When a cleaning robot runs into something, its thin plastic nose must find firm support behind it: 500 N straight back, arriving in a band 29 to 69 mm above the floor. With x from the centreline and y rearward, the nose's inner face runs at that height through about (0, −308), (±142, −296), (±192, −275), (±232, −238), (±257, −181) and (±263, −115). Four steel uprights hang from a plate 100 mm up and offer their edges at (±32, −302) and (±256, −135); castors sweep circles of 69 mm radius round (±105, −218), the floor is wet, and 1,000 machines a year need one each.

The part has to follow a curve closely, yet stay clear of the castors. A strip of 5 mm S235, 36 mm high, is laser cut and given ten plain bends. Its corners then lie roughly 2 to 5 mm behind the nose, and it passes the castors' circles with about 6 mm to spare. A rolled curve would fit closer but needs its own tooling.

Between the two front uprights, 64 mm apart, 500 N gives 500 × 64 / 4 = 8,000 N mm. The section has 36 × 5² / 6 = 150 mm³, so the stress is 53 MPa against a yield of 235 MPa.

The long spans round the corners set the thickness: they measure about 225 mm across the push, so 500 N gives 500 × 225 / 4 = 28,125 N mm and about 190 MPa. A 3 mm strip would just meet the uprights' edges, but it would reach about 520 MPa here and bend. The nose leaves no room outside, so the further 2 mm go on the inside, and the uprights' designer is asked to cut all four edges back by 2 mm.

It is welded to the uprights and powder coated with them against the wet.

The part in FreeCAD (millimetres):

```python
"""Bumper rail. The base cover bears on it when the bumper is struck."""

import FreeCAD as App
import Part
from FreeCAD import Vector

RAIL_THICK = 5  # in 3 the long spans round the corners would bend; it grows inward, and the uprights' edges must be cut back by 2 to suit
RAIL, RAIL_Z = [(261, -115), (254, -181), (232, -232), (192, -271), (142, -293), (63, -305)], (31, 67)  # behind the bumper
Z = Vector(0, 0, 1)


def folded(points, thick):
    """The section of a bent sheet that lies left of a line of points, all its bends to the left; the inside radius is one thickness."""
    path = [Vector(*p) for p in points]
    sides = [Z.cross(b - a).normalize() for a, b in zip(path, path[1:])]
    near = [(p + (m + n) * (2 * thick / (1 + m.dot(n))), m, n)
            for p, m, n in zip(path[1:-1], sides, sides[1:])]
    far = [(centre, n, m) for centre, m, n in reversed(near)]
    far_start, far_end = path[0] + sides[0] * thick, path[-1] + sides[-1] * thick
    edges = []
    start = path[0]
    for bends, radius, end, across in ((near, 2 * thick, path[-1], far_end), (far, thick, far_start, path[0])):
        for centre, m, n in bends:
            a, b = centre - m * radius, centre - n * radius
            middle = centre - (m + n).normalize() * radius
            edges.append(Part.LineSegment(start, a).toShape())
            edges.append(Part.Arc(a, middle, b).toShape())
            start = b
        edges.append(Part.LineSegment(start, end).toShape())
        edges.append(Part.LineSegment(end, across).toShape())
        start = across
    return Part.Face(Part.Wire(edges))


section = folded([*((-x, y) for x, y in RAIL), *reversed(RAIL)], RAIL_THICK)
section.translate(Vector(0, 0, RAIL_Z[0]))
rail = section.extrude(Vector(0, 0, RAIL_Z[1] - RAIL_Z[0]))

result = rail
Part.show(result)
```
